Each lift motor of a drone has a short shaft that ties its aluminium bell to two bearings; 300 are needed a year. Heights count from the motor's mounting face. The bearings, of 6 mm bore, lie at 0.2 to 5.2 mm and 16 to 21 mm. Under the lower one sit a 0.5 mm shim and a 0.7 mm E-clip for a 5 mm groove. The bell has a 5.98 mm bore from 21 to 27.6 mm and a 7.4 mm recess from there to its top face at 29 mm, on which the propeller's 4 mm centre hole seats. Magnets and propeller are both fixed to the bell, so the shaft carries no drive torque. It takes 23 N of lift, and about 1 N m of tilting moment when the aircraft pitches fast. It gets wet at times.

The shaft has to hold the bell square and pass its lift to the lower bearing. Stainless 420 resists rain and hardens to 50 HRC, so the ground seat isn't scored when it is pressed into the bell. At 1 N m the 5.98 mm journal sees 48 MPa.

Only the seat is tight: 6.01 mm over 5.6 mm of length, 0.03 mm over the bell's bore, behind a 0.5 mm taper that starts it straight. This fit carries the tilting moment. Lift pulls the bell up against a 7 mm collar and the shaft up against its clip, shim and bearing, so neither path relies on friction.

A 0.5 mm relief under the collar lets the wheel grind the seat to its end and the bell sit flat. Above the collar a 3.97 mm pilot reaches 4 mm into the propeller.

The model, in build123d:

```python
"""Motor shaft. The journal passes freely through the bell, which is pressed on the seat under the collar."""

from build123d import *

SEAT_Z = 29
BEARING_W = 5
BEARING_Z = (0.2, 16)
SHAFT_D = 6
JOURNAL_D = 5.98
NOSE_Z = BEARING_Z[1] + BEARING_W
BELL_BORE = SHAFT_D - 0.02
BELL_PRESS, PRESS_LEAD = 0.03, 0.5  # an H7/u6 fit behind a ground taper carries the propeller's tilting moment
PRESS_SEAT_D, PRESS_SEAT_Z = BELL_BORE + BELL_PRESS, NOSE_Z + PRESS_LEAD
COLLAR_D = 7
COLLAR_Z = 27.6
RELIEF_D = 5.6
RELIEF_W = 0.5
SHIM_T = 0.5  # a solid shim, picked in steps of 0.05 to fill the gap, passes the thrust from clip to bearing
SHIM_Z = BEARING_Z[0] - SHIM_T
CLIP_D, CLIP_T, GROOVE_W, SHAFT_END = 5, 0.7, 0.8, -2.5  # DIN 6799 groove
CLIP_Z = SHIM_Z - CLIP_T
PILOT_D = 4
PILOT_H = 4
PILOT_PLAY = 0.03


def outline(points, radius=0, plane=Plane.XY):
    """A sketch through the points, its corners rounded."""
    with BuildSketch(plane) as sketch:
        Polygon(*points, align=None)
        if radius:
            fillet(sketch.vertices(), radius)
    return sketch.sketch


def turned(profile, mode=Mode.ADD):
    """Revolves a half section of (radius, z) points about Z."""
    revolve(outline(profile, plane=Plane.XZ), Axis.Z, mode=mode)


SHOULDER_Z, SHAFT_TOP, GROOVE_TOP = SEAT_Z - 0.3, SEAT_Z + PILOT_H, CLIP_Z + GROOVE_W

r, seat, pilot, relief = JOURNAL_D / 2, PRESS_SEAT_D / 2, (PILOT_D - PILOT_PLAY) / 2, COLLAR_Z - RELIEF_W
with BuildPart() as part:
    turned([(0, SHAFT_END), (r - 0.3, SHAFT_END), (r, SHAFT_END + 0.3), (r, CLIP_Z), (CLIP_D / 2, CLIP_Z), (CLIP_D / 2, GROOVE_TOP), (r, GROOVE_TOP),
            (r, NOSE_Z), (seat, PRESS_SEAT_Z), (seat, relief), (RELIEF_D / 2, relief), (RELIEF_D / 2, COLLAR_Z), (COLLAR_D / 2, COLLAR_Z),
            (COLLAR_D / 2, SHOULDER_Z), (pilot, SHOULDER_Z), (pilot, SHAFT_TOP - 0.4), (pilot - 0.4, SHAFT_TOP), (0, SHAFT_TOP)])

result = part.part
```
